Lower half of the hub for a two-bladed folding propeller, 1,092 mm across, on a crop-spraying drone. Four per aircraft, 1,200 a year.

Datum: rotor axis, on the motor's top face.
- The motor offers a spigot 20 mm in diameter and 3 high, and four M5 threads on a 22 mm square.
- Blades pivot at x = ±42 on 8 mm shoulder screws with M6 ends. Their roots are 36 wide, rounded to an 18 mm radius about the pivot.
- A blade with its washers fills 13 mm of height. Above it, a plate carries the upper ends of the screws and is clamped by the same M5 screws.
- Under each pivot the motor's face is open, about 37 mm wide, from 28 to 60 mm off the axis.

At 3,750 rpm each blade pulls outward with 6.0 kN, of which 2.9 kN reaches this piece. Motor torque peaks at 30 N m. Blades must fold at least 90° each way and then stop.

Blade pull decides the material. Each screw's shoulder sits in a bored seat 8 mm across and 4 deep, so the pressure is 2,900 / (8 × 4) = 91 MPa, repeated at every flight. I choose 7075-T6 and mill it from solid.

The bar is 8 mm thick. That alone is too thin for both the seat and a good thread, so a 14 mm boss hangs 6 mm down into the opening under each pivot. It leaves 10 mm of M6 thread, and the shoulder rather than the thread takes the pull.

A block 46 × 36 mm stands 13 mm high in the middle and sets the height for the blades. Its ends clear the round blade roots by 1 mm. Its corners, with a 3 mm radius, stop the folded blades at about 94°.

A reamed 20 mm bore centres the hub on the spigot. The outline tapers toward the ends to save mass.

CAD program (build123d, mm):

```python
"""Hub bar."""

import math
from collections import namedtuple
from build123d import *

SPIGOT_D = 20
PIVOT_R = 42
PIVOT_D = 8
BAR_W = 36
BAR_T = 8
BLOCK_L = 46
BLOCK_H = 13
BLOCK_R = 3
HUB_SCREW = 11
LUG_D, LUG_DROP, PIVOT_SEAT = 14, 6, 4  # the pivots' bosses hang into the openings in the motor's face
X = Vector(1, 0, 0)
Z = Vector(0, 0, 1)
PITCH = {3: 0.5, 4: 0.7, 5: 0.8, 6: 1, 8: 1.25, 10: 1.5, 12: 1.75, 16: 1.5}
Bore = namedtuple("Bore", "at along d depth kind", defaults=["drill"])  # kind: drill (through), blind, ream, spot, tap (blind) or thread (through)


def rod(at, along, d, length, mode=Mode.ADD):
    add(Solid.make_cylinder(d / 2, length, Plane(at, z_dir=along)), mode=mode)


def taper(at, along, d0, d1, length, mode=Mode.ADD):
    add(Solid.make_cone(d0 / 2, d1 / 2, length, Plane(at, z_dir=along)), mode=mode)


def drill(holes):
    for at, along, d, depth, kind in holes:
        if kind == "spot":
            taper(at, along, d, 0, depth, Mode.SUBTRACT)
            continue
        rod(at, along, d, depth, Mode.SUBTRACT)
        if kind == "blind":
            taper(at + along * depth, along, d, 0, d / 2 / math.tan(math.radians(70)), Mode.SUBTRACT)
        if kind == "ream":
            taper(at, along, d + 0.6, d, 0.3, Mode.SUBTRACT)
        if kind == "tap":
            rod(at, along, d - PITCH[d], depth + 2 * PITCH[d], Mode.SUBTRACT)


def outline(points):
    """A face through corners (x, y) or (x, y, radius)."""
    face = Face(Wire.make_polygon([p[:2] for p in points]))
    face = face if face.normal_at().Z > 0 else -face
    for x, y, r in (p for p in points if len(p) > 2):
        face = face.fillet_2d(r, [face.vertices().sort_by_distance((x, y, 0))[0]])
    return face


HUB_SCREWS = [(x, y) for x in (-HUB_SCREW, HUB_SCREW) for y in (-HUB_SCREW, HUB_SCREW)]
BAR_HOLES = [Bore(Z * (BAR_T + BLOCK_H), -Z, SPIGOT_D, BAR_T + BLOCK_H, "ream"),
             *(Bore(Vector(x, y, BAR_T + BLOCK_H), -Z, 5.5, BAR_T + BLOCK_H) for x, y in HUB_SCREWS),
             *(Bore(Vector(x, 0, BAR_T), -Z, 6, BAR_T + LUG_DROP, "thread") for x in (-PIVOT_R, PIVOT_R))]


def hub_plan():
    return outline([(s * x, s * y, r) for s in (1, -1) for x, y, r in ((-BLOCK_L / 2 - 3, BAR_W / 2, 8), (BLOCK_L / 2 + 3, BAR_W / 2, 8), (PIVOT_R + 11, 10, 9), (PIVOT_R + 11, -10, 9))])


with BuildPart() as bar:
    extrude(hub_plan(), BAR_T)
    with BuildSketch(Plane.XY.offset(BAR_T)):  # its corners stop the folded blades
        RectangleRounded(BLOCK_L, BAR_W, BLOCK_R)
    extrude(amount=BLOCK_H)
    for x in (-PIVOT_R, PIVOT_R):
        rod(X * x, -Z, LUG_D, LUG_DROP)
        rod((x, 0, BAR_T), -Z, PIVOT_D, PIVOT_SEAT, Mode.SUBTRACT)  # the screw's shoulder takes the blade's pull
    drill(BAR_HOLES)

result = bar.part
```
